A load hangs under our drone from a 4 mm wire loop, and a sliding pin through the loop holds it. Pulling the pin drops the load. Please design the pin.

Measure along its axis from the plane of the loop. The loop hangs in a slot 8 mm wide. On each side of the slot is a dry, lined bush with an 8 mm bore, from 4 to 16 mm. A servo pulls from the negative side through a flat rod, 3 mm thick and 8 mm wide, which swings on a 3 mm dowel, held in the pin by retaining compound; with the pin shut, the dowel is at -22 mm. The stroke is 13.4 mm, and the drawn pin must be clear of the slot.

It carries 245 N steadily and about 2 kN for an instant in a hard landing. The wire scrapes along it at every drop, with no grease, in rain and dust. Two per aircraft, 240 a year.

Wire scraping along a dry pin in the rain calls for a hard stainless steel. I use 420: turned from bar, hardened, then ground to 7.95 mm to slide in the bushes.

Held on both sides of the slot, the pin hardly bends: 2,000 N x 8 mm / 4 over about 50 mm³ is 80 MPa.

The stroke sets the tip. Shut, it reaches 8.5 mm, which is 4.5 mm into the far bush. Drawn, it stops at -4.9 mm, 0.9 mm inside the near bush. A 1 mm chamfer on the nose finds the loop and the far bush again.

The pin is 35 mm long. A 3.2 mm fork in its tail takes the rod on the pin's own axis, so the pull isn't offset to one side. The fork is 10.5 mm deep and ends at -16 mm, just where the near bush ends, so the bush always runs on whole pin.

The part in OpenSCAD (millimetres):

```openscad
// Release pin. Along z, its tip at z = 0; it runs dry in two lined bushes.

$fn = 96;

FIT = 0.05;  // play of the pin in its bushes, and of the dowel in its hole
PIN_D = 8;
PIN_TIP = 8.5;
PIN_L = 35;
PIN_NOSE = 1;
PIN_EDGE = 0.4;
DOWEL_D = 3;
DOWEL_Y = -22;
PIN_FORK = [3.2, 10.5];  // width, depth

module pin_fork() {
    end = PIN_FORK[1] - PIN_FORK[0] / 2;
    translate([0, 0, -PIN_L])
        rotate([90, 0, 0])
            linear_extrude(2 * PIN_D, center = true)
                hull()
                    for (y = [-end, end])
                        translate([0, y]) circle(d = PIN_FORK[0]);
}

module dowel_hole() {
    translate([0, 0, DOWEL_Y - PIN_TIP])
        rotate([0, 90, 0])
            cylinder(d = DOWEL_D + FIT, h = 2 * PIN_D, center = true);
}

r = (PIN_D - FIT) / 2;

difference() {
    rotate_extrude()
        polygon([
            [0, -PIN_L],
            [r - PIN_EDGE, -PIN_L],
            [r, PIN_EDGE - PIN_L],
            [r, -PIN_NOSE],
            [r - PIN_NOSE, 0],
            [0, 0]
        ]);
    pin_fork();
    dowel_hole();
}
```
